At a heavy robot's elbow, the upper arm's eye swings in the lower arm's fork on this pin, one per robot and 150 a year. Counted both ways from the middle, the eye is bored Ø74 from 50 mm to its faces at 105 mm; loose spacers follow to 127 mm, and then taper roller bearings of bore 70 to 153 mm, where the fork holds them. Screwed caps close the fork at 160 mm. The joint bears up to 130 kN in starts, and mustn't work loose or have play. The pin goes in from one side once the arms are in line, and has to come out again for service.

The pin must grip the eye and turn with it, while its ends carry the bearings. I make it stepped: Ø74.04 through the eye, Ø70.02 at both ends, and 304.5 mm long, clear of the caps. The thinner ends pass the eye freely, so only the middle has to be forced. Cooled in dry ice by about 98 °C, it shrinks 0.08 mm, slides in and then grips.

Each end takes 65 kN about 35 mm outside the eye's face. That is 2.3 kN m on 33,700 mm³, or 68 MPa at the step, so toughened 42CrMo4 has ample reserve against fatigue. The bar is turned half from each end, and the seats are ground.

A thread in each end takes a puller, since a shrunk pin can't be drifted out past the bearings without harm. M16 would be too weak for this. The 0.04 mm of press grips with about 40 MPa on 25,600 mm², which at a friction of 0.10 to 0.16 takes 100 to 165 kN to slide; an M16 screw bears about 90 kN in class 8.8 and 150 kN in 12.9. So both threads are M24, 36 mm deep, where a 10.9 screw bears about 290 kN.

CAD program (build123d, mm):

```python
"""Elbow pin."""

import math
from collections import namedtuple
from build123d import *

FORE, AFT, FAR, NEAR, UP, DOWN = (Vector(v) for v in ((1, 0, 0), (-1, 0, 0), (0, 1, 0), (0, -1, 0), (0, 0, 1), (0, 0, -1)))
ORIGIN = Vector(0, 0, 0)


def plane(point, way):
    """The plane through a point that looks along way."""
    way = Vector(way)
    return Plane(Vector(point), FAR if abs(way.Y) < 1e-6 and abs(way.X) > 1e-6 else FORE - way * way.X, way)


def at(point, way=UP, turn=0):
    """The place of a round piece: its z axis along way, turned about it."""
    return plane(point, way).location * Rot(0, 0, turn)


def spaced(count, start=0):
    return [start + 360 * k / count for k in range(count)]


def sleeve(inside, outside, start, end):
    return [(inside / 2, start), (outside / 2, start), (outside / 2, end), (inside / 2, end)]


Cut = namedtuple("Cut", "kind way points d depth inner through pitch ground")


def feature(kind):
    """A machined feature. points: its mouths; way: out of the metal; inner: the opening in a face or floor; ground: to size, in line with the others on its axis."""
    def cut(way, points, d, depth=0, inner=0, through=False, pitch=None, ground=False):
        points = points if isinstance(points, list) else [points]
        return Cut(kind, Vector(way), [Vector(p) for p in points], d, depth, inner, through, pitch, ground)
    return cut


facing, seat, bore, spigot, drilled, tapped, reamed, sunk, clamp, head = map(feature, ("face", "seat", "bore", "spigot", "drill", "tap", "ream", "sunk", "clamp", "head"))
CLEAR = {3: 3.4, 4: 4.5, 5: 5.5, 6: 6.6, 8: 9, 10: 11, 12: 13.5, 16: 17.5, 20: 22}
SUNK_HEAD = 2.24  # ISO 10642 head, in diameters
LEAD_IN, EDGE_BREAK = 0.8, 0.5
JOURNAL = 0.02
BEARINGS = {
    "Centre gear bearing": ("ball bearing 61824", 120, 150, 16, 0.51), "Idler bearing": ("ball bearing 6205", 25, 52, 15, 0.13),
    "S pinion bearing": ("ball bearing 6012", 60, 95, 18, 0.42), "Hub bearing": ("sealed spherical roller bearing 24020-2RS, with grease groove", 100, 150, 50, 3.15),
    "Eye bearing": ("sealed spherical roller bearing BS2-2208-2RS, with grease groove", 40, 80, 28, 0.57),
    "Trunnion bearing": ("needle roller bearing NA4910-RS, with inner ring", 50, 72, 23, 0.31), "R pinion bearing": ("ball bearing 61908", 40, 62, 12, 0.12),
    "R wheel bearing": ("ball bearing 6014", 70, 110, 20, 0.6), "B wheel bearing": ("sealed ball bearing 61909-2RS", 45, 68, 12, 0.14),
    "T wheel bearing": ("sealed ball bearing 61906-2RS", 30, 47, 9, 0.05), "End bearing": ("ball bearing 6006", 30, 55, 13, 0.12),
    "Neck bearing": ("angular contact ball bearing 7010-B, 40 degrees, matched for light preload", 50, 80, 16, 0.25), "Cross bearing": ("single-row tapered bearing 32004", 20, 42, 15, 0.1),
    "Swing bearing": ("ball bearing 61820", 100, 125, 13, 0.31),
    "Elbow bearing": ("single-row tapered bearing 30214 P5", 70, 125, 26.25, 1.25), "Link bearing": ("single-row tapered bearing 32010 P5", 50, 80, 20, 0.37)}
Pivot = namedtuple("Pivot", "bearing seal middle eye fork_in fork_out cone cap_d cap_t bolt circle angles")
ELBOW = Pivot("Elbow bearing", "Elbow seal", 74, 105, 109, 160, 127, 176, 12, 8, 152, spaced(6, 30))
PIN_PRESS = 0.04


def pivot_sizes(pivot):
    """Pin, bearing outside and where the bearing ends."""
    _, pin, outside, width, _ = BEARINGS[pivot.bearing]
    return pin, outside, pivot.cone + width


def pin_profile(pivot):
    """Chilled in dry ice, the middle slides into the eye until it meets the far spacer, and then grips. The thinner ends pass the eye freely and take the bearings' cones."""
    pin, _, end = pivot_sizes(pivot)
    half = [((pivot.middle + PIN_PRESS) / 2, pivot.eye), ((pin + JOURNAL) / 2, pivot.eye), ((pin + JOURNAL) / 2, end - 1), (0, end - 1)]
    return [*((r, -z) for r, z in half[::-1]), *half]


def pin_cuts(pivot):
    """M24 threads for a puller, since the shrunk pin takes up to 165 kN to slide."""
    return [tapped(way, way * (pivot_sizes(pivot)[2] - 1), 24, 36) for way in (UP, DOWN)]


def rounded(points, on=Plane.XY, radius=0):
    """A closed outline through (x, y) or (x, y, corner radius); a negative radius gives a chamfer."""
    corners = [Vector(p[0], p[1]) for p in points]
    runs = []
    for k, corner in enumerate(corners):
        r = points[k][2] if len(points[k]) > 2 else radius
        back, ahead = corners[k - 1] - corner, corners[(k + 1) % len(corners)] - corner
        half = math.radians(back.get_angle(ahead)) / 2
        setback = min(abs(r) / math.tan(half), 0.48 * back.length, 0.48 * ahead.length)
        back, ahead = back.normalized(), ahead.normalized()
        crown = (back + ahead).normalized() * (setback * (1 - math.sin(half)) / math.cos(half)) if r else ORIGIN
        runs.append((corner + back * setback, corner + crown, corner + ahead * setback, r))
    with BuildSketch(on) as outline:
        with BuildLine():
            for k, (start, crown, end, r) in enumerate(runs):
                Line(runs[k - 1][2], start)
                if r > 0:
                    ThreePointArc(start, crown, end)
                elif r:
                    Line(start, end)
        make_face()
    return outline.sketch


def turned(profile, centre=ORIGIN, way=UP):
    """A profile of (radius, height) turned about an axis."""
    axis = plane(centre, way)
    with BuildPart() as body:
        revolve(rounded(profile, Plane(axis.origin, axis.x_dir, -axis.y_dir)), Axis(axis.origin, axis.z_dir))
    return body.part


def broken(profile, size=EDGE_BREAK):
    """A lathe profile with its square outside corners chamfered."""
    sense = sum(a[0] * b[1] - b[0] * a[1] for a, b in zip(profile, profile[1:] + profile[:1]))
    points = []
    for k, p in enumerate(profile):
        corner = Vector(p)
        back, ahead = Vector(profile[k - 1]) - corner, Vector(profile[(k + 1) % len(profile)]) - corner
        if p[0] > 0 and abs(back.dot(ahead)) < 1e-6 and ahead.cross(back).Z * sense > 0:
            points += [tuple(corner + v.normalized() * size)[:2] for v in (back, ahead)]
        else:
            points.append(p)
    return points


def cutter(cut):
    """The room that a machined feature leaves, its mouth on z = 0."""
    r, bottom = cut.d / 2, -cut.depth - (0.5 if cut.through else 0)
    if cut.kind == "seat":
        mouth = [(r, -LEAD_IN), (r + LEAD_IN, 0), (r + LEAD_IN, 1)]
    elif cut.kind == "sunk":
        rim, r = SUNK_HEAD * r, CLEAR[cut.d] / 2
        mouth = [(r, r - rim), (rim, 0), (rim, 1)]
    elif cut.kind == "spigot":
        return turned([(r - LEAD_IN - 1, 1), (r, -LEAD_IN), (r, 1)])
    elif cut.kind == "groove":
        return turned(sleeve(cut.d, cut.inner + 2, bottom, 0))
    elif cut.kind == "head":  # ends in the drill's point
        return turned([(0, bottom - 0.6 * r), (r, bottom), (r, 1), (0, 1)])
    else:
        mouth = [(r, 1)]
    return turned([(0, bottom), (r, bottom), *mouth, (0, 1)])


def machine(cuts):
    """Takes the bores and holes out of the piece that is being built."""
    tools = [(cutter(cut), cut) for cut in cuts if cut.kind != "face"]
    add([at(p, cut.way) * tool for tool, cut in tools for p in cut.points], mode=Mode.SUBTRACT)


def finished(blank, cuts):
    with BuildPart() as piece:
        add(blank)
        machine(cuts)
    return piece.part


profile = pin_profile(ELBOW)
cuts = pin_cuts(ELBOW)

blank = turned(broken(profile))

result = finished(blank, cuts) if cuts else blank
```
